The power receptacle of a 400 V servo motor needs a raised, sealed seat on the motor's frame, and the seat is part of the earth path.

Datum: the middle of a bare milled area on the frame, 41.6 mm square.
- Below: M3 threads at the corners of a 27 mm square. A lead slot, 19 × 6.4, lies 13.1 mm behind the middle. An M4 earth screw with an 8 mm head stands 12.3 mm to one side and 2 mm behind. A 1 mm rubber gasket goes under you and wants 0.8 mm.
- Above: a receptacle with a 35 mm square flange, holes 27 mm apart, and a 25.4 mm shell. Its solder cups reach 8 mm below the flange. The same four screws hold both of you.

Four 1.8 mm leads need slack loops, bent to three diameters. Keep the flange within 25 mm of the frame. IP67. 4,000 a year.

The leads set the height. A body 21.5 mm high on the 0.8 mm gasket gap leaves 14.3 mm between frame and solder cups for the loops.

It is a hollow A380 die casting, open at the bottom, with 2.2° of draft inside. The room is 34 mm wide at its mouth. Solid corners carry the four long screws, and between them lead slot and earth screw stay free.

Earth has to pass through metal, so two faces are milled and masked from the paint. One is a rim 1.4 mm wide round the foot; it stands on the frame and also stops the gasket at 0.8 mm. The other is a raised pad under the receptacle.

In that pad lies an O-ring groove, 30.5 mm in mean diameter and 1.15 mm deep. It fits between the 26 mm shell hole and the screws. The foot is 41 mm square and stays inside the bare area, and the body above it narrows to 39 mm.

The model, in CadQuery:

```python
"""Pedestal. z is up, and z = 0 is the face that presses on the gasket, 0.8 above the frame's bare area."""

import math
import cadquery as cq

STOCK = 0.6  # left on die castings for machining
CLEAR = {2: 2.4, 2.5: 2.9, 3: 3.4, 4: 4.5, 5: 5.5, 8: 9}
GASKET_GAP = 0.8
GROOVE_DEPTH = 1.15
GROOVE_W = 2.1


def polar(radius, angle):
    return radius * math.cos(math.radians(angle)), radius * math.sin(math.radians(angle))


def spaced(count, first=0):
    return [first + 360 / count * k for k in range(count)]


def square_of(pitch, x=0, y=0):
    return [(x + a * pitch / 2, y + b * pitch / 2) for a, b in ((1, 1), (-1, 1), (-1, -1), (1, -1))]


def turned_about_z(point, angle):
    c, s = polar(1, angle)
    return point[0] * c - point[1] * s, point[0] * s + point[1] * c


PEDESTAL_W = 39
PEDESTAL_H = 21.5
PEDESTAL_R = 3
PEDESTAL_EDGE_R = 0.8
FOOT_W, FOOT_H, FOOT_SLOPE = 41, 5, 2.5
PEDESTAL_IN, PEDESTAL_DECK, PEDESTAL_BOSS_D, PEDESTAL_HOLE, PEDESTAL_DRAFT = 34, 3.2, 7.5, 26, 2.2
FOOT_RIM = 1.4  # milled bare, it lands on the frame's bare seat: it earths the pedestal and limits the gasket's squeeze
DECK_PAD, DECK_RING_D = 0.3, 30.5  # the receptacle lies on a bare pad, metal on metal, round an O-ring
POWER = (35, 27, 28.6, 1.41, 18.5, 25.4, PEDESTAL_HOLE)  # 18-10P


def rounded_square(width, radius):
    return cq.Sketch().rect(width, width).vertices().fillet(radius)


def pedestal_room(z):
    draft = z * math.tan(math.radians(PEDESTAL_DRAFT))
    wall, boss = PEDESTAL_IN / 2 - draft, (POWER[1] - PEDESTAL_BOSS_D) / 2 - draft
    outer_r, inner_r = 2.2 - draft, 3 + draft
    # each corner: where its arc starts, where it ends
    corners = [
        ((wall, boss - outer_r), (wall - outer_r, boss)),
        ((boss + inner_r, boss), (boss, boss + inner_r)),
        ((boss, wall - outer_r), (boss - outer_r, wall)),
    ]
    room = cq.Workplane("XY", origin=(0, 0, z)).moveTo(wall, outer_r - boss)
    for angle in spaced(4):
        for start, end in corners:
            room = room.lineTo(*turned_about_z(start, angle))
            room = room.tangentArcPoint(turned_about_z(end, angle), relative=False)
    return room.close().val()


def pedestal_body():
    top = PEDESTAL_H - DECK_PAD
    sections = [
        rounded_square(width, PEDESTAL_R + (width - PEDESTAL_W) / 2).moved(cq.Location(cq.Vector(0, 0, z)))
        for z, width in ((0, FOOT_W), (FOOT_H, FOOT_W - 0.4), (FOOT_H + FOOT_SLOPE, PEDESTAL_W), (top, PEDESTAL_W - 0.6))
    ]
    body = cq.Workplane("XY").placeSketch(*sections).loft(ruled=True).faces(">Z").edges().fillet(PEDESTAL_EDGE_R)
    pad = (
        cq.Workplane("XY", origin=(0, 0, top))
        .placeSketch(rounded_square(POWER[0], PEDESTAL_R))
        .extrude(DECK_PAD, taper=3)
    )
    rim = (
        cq.Workplane("XY")
        .placeSketch(rounded_square(FOOT_W, PEDESTAL_R + 1))
        .extrude(-GASKET_GAP)
        .cut(
            cq.Workplane("XY")
            .placeSketch(rounded_square(FOOT_W - 2 * FOOT_RIM, PEDESTAL_R + 1 - FOOT_RIM))
            .extrude(-GASKET_GAP)
        )
    )
    room = (
        cq.Workplane(obj=cq.Solid.makeLoft([pedestal_room(0), pedestal_room(PEDESTAL_H - PEDESTAL_DECK)], True))
        .faces(">Z")
        .edges()
        .fillet(0.8)
    )
    hole = cq.Solid.makeCone(
        PEDESTAL_HOLE / 2 + 0.3,
        PEDESTAL_HOLE / 2,
        PEDESTAL_DECK + STOCK,
        cq.Vector(0, 0, PEDESTAL_H - PEDESTAL_DECK),
    )
    screw_hole = cq.Solid.makeCone(CLEAR[3] / 2 + 0.7, CLEAR[3] / 2 - 0.1, PEDESTAL_H + STOCK)
    screw_holes = cq.Workplane("XY").pushPoints(square_of(POWER[1])).eachpoint(lambda loc: screw_hole.moved(loc))
    return body.union(pad).union(rim).cut(room).cut(cq.Workplane(obj=hole)).cut(screw_holes)


groove = (
    cq.Workplane("XY", origin=(0, 0, PEDESTAL_H))
    .circle((DECK_RING_D + GROOVE_W) / 2)
    .circle((DECK_RING_D - GROOVE_W) / 2)
    .extrude(-GROOVE_DEPTH)
)

result = pedestal_body().cut(groove)
```
